Each phase of this 12 kV, 1250 A breaker needs a body that holds and insulates its vacuum interrupter. Heights count from the earthed shelf it stands on, the rest from the pole's axis.

- Interrupter in its silicone cushion: 94 mm across, 146 mm long, 168 mm over its end caps, centred at 297 mm.
- Two copper terminals, 50 mm across, at 168 and 443 mm, facing rearward 100 mm from the axis. Sleeves grip round them on 76 mm.
- Below the interrupter: a drive rod, 70 mm across, moving 9 mm, and a 48 mm wide copper link to the lower terminal, both fitted from below.
- Shelf: four M10 screws on 100 x 96 mm. Room for a foot: 86 mm rearward, 100 mm forward.

Poles stand 210 mm apart. A short circuit loads the foot sideways with 1.3 kN m. Test voltages: 42 kV, 75 kV impulse; bare live metal 120 mm from earth. Losses: 70 W. Dusty rooms. 4,500 a year.

Dust must not reach the interrupter, so I cast it into epoxy by pressure gelation, together with both terminals and four brass foot inserts. The resin then insulates and carries load at once.

The barrel is 118 mm across, which puts 12 mm of epoxy round the cushion. Next to the foot the ring is about as thick: 1.3 kN m / 96 cm³ = 14 MPa, low for epoxy. The foot, 128 x 164 mm and 34 mm high, buries the inserts, which see 1.3 kN m / 0.1 m / 2 = 6.5 kN each.

The cavity for the drive rod widens from 88 to 95 mm at the foot, a draft of 1° that lets the core out. A pocket on the terminal side clears the copper link.

The lower terminal's edge is 143 mm above the shelf. Five ribs below it lengthen the path along the dusty surface. Shallow channels under the foot let air into the cavity. The terminals stand 2 mm proud of their 76 mm bosses, so the arms seat on copper.

CAD program (CadQuery, mm):

```python
"""Pole body. Its axis is z and its terminals face -y, rearward. The shelf lies at z = 118, so heights above the shelf are z - 118."""

from math import radians, tan
import cadquery as cq

SIDES = (1, -1)
ARM_Z = 286
ARM_RISE = 275
UPPER_Z = ARM_Z + ARM_RISE
SHELF_Z = 118
BARREL_R, NECK_R, BOSS_R, BOSS_Y = 59, 40, 38, -98
SHOULDER_Z, NECK_Z, SHOULDER_BLEND, BOSS_BLEND, CROWN_R = 503, 524, 14, (8, 10), BOSS_R + 0.3
BULGE_HALF, BULGE_Y, BULGE_R, BULGE_Z, BULGE_EDGE, BULGE_BLEND = 57.5, -89, 50, 297, 13, 6
RIB_Y, RIB_R, RIB_T, RIB_Z, RIB_PITCH, RIB_COUNT = -48, 57, (9, 4), 149, 16, 5  # thick at root and tip
FOOT, FOOT_H, FOOT_R, FOOT_EDGE, ROOT_BLEND = (128, 164), 34, 13, 2, 2.5
VENT_H, VENT_W, VENT_SLOPE = 3.5, (56, 78), 20
FIELD, FIELD_Z, FIELD_DEPTH, FLASH = (74, 20), 424, 0.8, 0.2
FOOT_BOLTS, INSERT_D, INSERT_L = [(a * 50, b * 48) for a in SIDES for b in SIDES], 16, 26
TERMINAL_D = 50
TERMINAL_Y = -100
CAVITY_R, CAVITY_Z, THROAT_R, CORE_DRAFT = 44, 324, 28, 1
POCKET_HALF, POCKET_Y, POCKET_R, PAD_Z = 33, -74, 12, 271
LOWER_END_Y, UPPER_END_Y, TERMINAL_EDGE, KEY_GROOVE = -48, 22, 10, (-90, 6, 2)  # groove: y, width, depth
CERAMIC_R = 44
CERAMIC_Z = (345, 485)
CUSHION_T = 3
CAP_T, CAP_R, CAP_H, CAP_BEND = 1, 41.5, 14, 3
BOTTLE_Z = (CERAMIC_Z[0] - CAP_H, CERAMIC_Z[1] + CAP_H)
FIXED_STEM_D = 34


def level(z):
    return cq.Workplane("XY", origin=(0, 0, z))


def outline(workplane, corners):
    """Draws a closed outline through corners (u, v) or (u, v, radius)."""
    face = cq.Face.makeFromWires(cq.Wire.makePolygon([cq.Vector(*c[:2]) for c in corners], close=True))
    for u, v, radius in (c for c in corners if len(c) == 3):
        corner = min(face.Vertices(), key=lambda p: (p.Center() - cq.Vector(u, v)).Length)
        face = face.fillet2D(radius, [corner])
    return workplane.add(face.outerWire().moved(workplane.plane.location)).toPending()


def turned(corners, plane="XZ"):
    """Revolves a section in (radius, height) about the plane's upright axis."""
    return outline(cq.Workplane(plane), corners).revolve(360, (0, 0), (0, 1))


def join(body, tool, blend):
    """Adds a tool to a body and rounds the edges where the two meet."""
    old = cq.Compound.makeCompound(body.edges().vals() + tool.edges().vals())

    def is_new(edge):
        return cq.Vertex.makeVertex(*edge.positionAt(0.4).toTuple()).distance(old) > 0.01

    return body.union(tool).edges().filter(is_new).fillet(blend)


def about(middle, width):
    return middle - width / 2, middle + width / 2


def parting_line(flank):
    """The fine ridge that the mould's halves leave on a round body; the flank's corners are (radius, z)."""
    edge = outline(cq.Workplane("XZ"), flank + [(-r, *rest) for r, *rest in flank[::-1]])
    return edge.offset2D(FLASH).extrude(FLASH, both=True)


def terminal_bar(end_y, edge):
    """A terminal before it is milled and drilled: along y, with a groove that keys it in the resin."""
    r, (middle, wide, deep) = TERMINAL_D / 2, KEY_GROOVE
    rear, fore = about(middle, wide)
    return turned([(0, TERMINAL_Y), (r, TERMINAL_Y), (r, rear), (r - deep, rear + 1), (r - deep, fore - 1), (r, fore),
                   (r, end_y, edge), (0, end_y)], "XY")


def insert_blank():
    z0, z1 = about(INSERT_L / 2, KEY_GROOVE[1])
    root, outer = INSERT_D / 2 - 1, INSERT_D / 2 + 2
    return (
        cq.Workplane("XY")
        .polygon(6, INSERT_D / cq.Vector(1, 0, 0).dot(cq.Vector(3 ** 0.5 / 2, 0.5, 0)))
        .extrude(INSERT_L)
        .cut(turned([(root, z0), (outer, z0), (outer, z1), (root, z1)]))
    )


def pole_rib(top):
    """Its root rises so far over the middle of its tip."""
    (root, tip), wall = (thick / 2 for thick in RIB_T), RIB_Y - BULGE_Y - 1
    return turned([(0, -root), (wall, -root), (RIB_R, -tip, tip), (RIB_R, tip, tip), (wall, top), (0, top)])


def pole_form():
    """The outside of the casting."""
    bulge = (
        outline(level(RIB_Z), [(-BULGE_HALF, 0), (-BULGE_HALF, BULGE_Y, BULGE_R),
                               (BULGE_HALF, BULGE_Y, BULGE_R), (BULGE_HALF, 0)])
        .extrude(BULGE_Z - RIB_Z)
        .faces(">Z").edges("not >Y").fillet(BULGE_EDGE)
    )
    (x, y), (u, v) = FOOT, (width / 2 for width in VENT_W)
    vent = outline(level(SHELF_Z), [(u, -y), (u, -v), (x, -v), (x, v), (u, v), (u, y),
                                    (-u, y), (-u, v), (-x, v), (-x, -v), (-u, -v), (-u, -y)])
    foot = (
        level(SHELF_Z).rect(*FOOT).extrude(FOOT_H)
        .edges("|Z").fillet(FOOT_R)
        .faces(">Z").edges().fillet(FOOT_EDGE)
        .cut(vent.extrude(VENT_H, taper=VENT_SLOPE))
        .union(pole_rib(RIB_T[1] / 2).translate((0, RIB_Y, SHELF_Z + FOOT_H - RIB_T[1] / 2)))  # level with the foot's top
    )
    crown = UPPER_Z + CROWN_R
    flank = [(BARREL_R, RIB_Z), (BARREL_R, SHOULDER_Z, SHOULDER_BLEND), (NECK_R, NECK_Z, SHOULDER_BLEND), (NECK_R, crown, CROWN_R)]
    part = turned([(0, RIB_Z), *flank, (0, crown)], "YZ")
    for z, blend in zip((ARM_Z, UPPER_Z), BOSS_BLEND):
        part = join(part, cq.Workplane("XZ", origin=(0, 0, z)).circle(BOSS_R).extrude(-BOSS_Y), blend)
    part = join(part, bulge, BULGE_BLEND)
    ribs = (
        cq.Workplane("XY")
        .pushPoints([(0, RIB_Y, RIB_Z + k * RIB_PITCH) for k in range(1, RIB_COUNT)])
        .eachpoint(pole_rib(RIB_T[0] / 2).val())
    )
    part = join(part, ribs, ROOT_BLEND)
    part = join(part, foot, ROOT_BLEND)
    return part.union(parting_line(flank))


end = [(CERAMIC_R + CUSHION_T, CUSHION_T, CUSHION_T - 1), (CAP_R, CUSHION_T), (CAP_R, CAP_H, CAP_BEND + CAP_T)]
(low, high), mouth_r = CERAMIC_Z, CAVITY_R + (CAVITY_Z - SHELF_Z) * tan(radians(CORE_DRAFT))
field = (
    cq.Workplane("XZ", origin=(0, 0, FIELD_Z)).rect(*FIELD).extrude(BARREL_R + 1)
    .edges("|Y").fillet(CAP_BEND)
    .cut(cq.Workplane("XY").circle(BARREL_R - FIELD_DEPTH).extrude(UPPER_Z))
)
lower_room = terminal_bar(LOWER_END_Y, CAP_BEND).cut(
    cq.Workplane("XY")
    .box(TERMINAL_D, -POCKET_Y, PAD_Z - ARM_Z + TERMINAL_D, centered=(True, False, False))
    .translate((0, POCKET_Y, -TERMINAL_D))
)
cavity = turned([(0, SHELF_Z), (mouth_r, SHELF_Z), (CAVITY_R, CAVITY_Z, BULGE_BLEND), (THROAT_R, CAVITY_Z), (THROAT_R, BOTTLE_Z[0]),
                 *[(r, low - z, *bend) for r, z, *bend in end[::-1]], *[(r, high + z, *bend) for r, z, *bend in end],
                 (FIXED_STEM_D / 2, BOTTLE_Z[1]), (FIXED_STEM_D / 2, UPPER_Z), (0, UPPER_Z)])
# the pocket is drawn at its mouth, where the draft has widened it
grow = (PAD_Z - SHELF_Z) * tan(radians(CORE_DRAFT))
half, fore, corner_r = POCKET_HALF + grow, POCKET_Y - grow, POCKET_R + grow
pocket = (
    outline(level(SHELF_Z), [(-half, grow), (-half, fore, corner_r), (half, fore, corner_r), (half, grow)])
    .extrude(PAD_Z - SHELF_Z, taper=CORE_DRAFT)
)
inserts = (
    cq.Workplane("XY")
    .pushPoints([(x, y, SHELF_Z) for x, y in FOOT_BOLTS])
    .eachpoint(insert_blank().val())
)

result = (
    pole_form()
    .cut(field)
    .cut(cavity)
    .cut(pocket)
    .cut(lower_room.translate((0, 0, ARM_Z)))
    .cut(terminal_bar(UPPER_END_Y, TERMINAL_EDGE).translate((0, 0, UPPER_Z)))
    .cut(inserts)
)
```
